Carbon tubes form the arms of a spraying quadcopter. They lie in half-round seats in its body, leg sockets and motor pods. One common part must hold a tube down in any of these seats.

- Tube: 30 mm outside, 1 mm wall.
- Seat: a half bore for the tube. Its flats stop 0.5 mm short of the tube's axis and reach 25 mm to each side.
- M3 threads in the flats, 21.5 mm either side of the axis.
- Length of seat for each part along the tube: at most 10 mm.
- Room beyond the tube: in the body, the deck lies 18.2 mm from the tube's axis.
- Pull away from the seat: about 1.0 kN in hard flight, 3.1 kN for an instant in the hardest landing.
- The tube must not turn or creep under vibration.
- Outdoors, with crop spray.
- 3,000 a year.

At 3,000 a year one shape for all seats earns its milling fixture. It is a half ring with two ears, 8 mm wide.

The ears also stop 0.5 mm short of the tube's axis, so a 1 mm gap stays between ear and seat and the screws squeeze the tube, not the flats. Two M3 screws at 0.5 N m pull about 0.5 / (0.2 x 0.003) = 830 N each. That 1.7 kN covers flight. The landing's 3.1 kN exceeds it, so the joint may open for a moment; this needs a drop test.

The ring is 2.8 mm thick, and the strap is made of 17-4 PH stainless steel, aged to H1025, which yields at about 1,000 MPa. At 3.1 kN each side carries 1,550 N on 22.4 mm², 69 MPa. The screws stand 5.1 mm outside the middle of the ring's wall, which adds 1,550 x 5.1 / (8 x 2.8² / 6) = 756 MPa of bending, 825 MPa in all; the thin tube props the ring only a little once the joint opens. 0.4 mm stays free to the deck. 7075 aluminium has about twice the yield of 6061, but that is only some 500 MPa: a 2.5 mm ring, with 1,550 x 5.25 / (8 x 2.5² / 6) = about 980 MPa of bending, would bend for good in the hardest landing, and a ring thick enough in 7075 would meet the deck. The steel has its price in weight: a strap weighs 14 g, where aluminium would take 5 g. Aged to H900 the steel would be strong enough at 2.5 mm, but the tight screws keep the ring in tension, and in crop spray steel that hard may crack. The ears are 6 mm thick so that they stay straight, and 2.1 mm fillets ease the force into the ring.

CAD program (CadQuery, mm):

```python
"""Tube strap."""

import cadquery as cq

TUBE_D = 30
M3_CLEAR = 3.4
STRAP_W, STRAP_R, STRAP_HALF, STRAP_EAR, STRAP_SCREW_Y, STRAP_FILLET = 8, 17.8, 25, 6, 21.5, 2.1  # 17-4 PH stainless steel, aged to H1025
SPLIT = 0.5  # each half stands this far off the tube's axis

ears = cq.Workplane("XY", origin=(0, 0, SPLIT)).box(
    STRAP_W, 2 * STRAP_HALF, STRAP_EAR, centered=(True, True, False)
)
below = cq.Workplane("XY", origin=(0, 0, SPLIT - STRAP_R)).box(
    2 * STRAP_W, 2 * STRAP_HALF, 2 * STRAP_R
).translate((0, 0, 0))
bore = cq.Workplane("YZ", origin=(-STRAP_W, 0, 0)).circle(TUBE_D / 2).extrude(2 * STRAP_W)
screws = (
    cq.Workplane("XY")
    .pushPoints([(0, -STRAP_SCREW_Y), (0, STRAP_SCREW_Y)])
    .circle(M3_CLEAR / 2)
    .extrude(STRAP_R)
)

# the inner corners, where the ears meet the arch
ear_top = SPLIT + STRAP_EAR
corners = cq.selectors.BoxSelector(
    (-1, -STRAP_R, ear_top - 0.1), (1, STRAP_R, ear_top + 0.1)
)

strap = (
    cq.Workplane("YZ", origin=(-STRAP_W / 2, 0, 0))
    .circle(STRAP_R)
    .extrude(STRAP_W)
    .cut(below)
    .union(ears)
    .edges(corners)
    .fillet(STRAP_FILLET)
    .cut(bore)
    .cut(screws)
)

result = strap
```
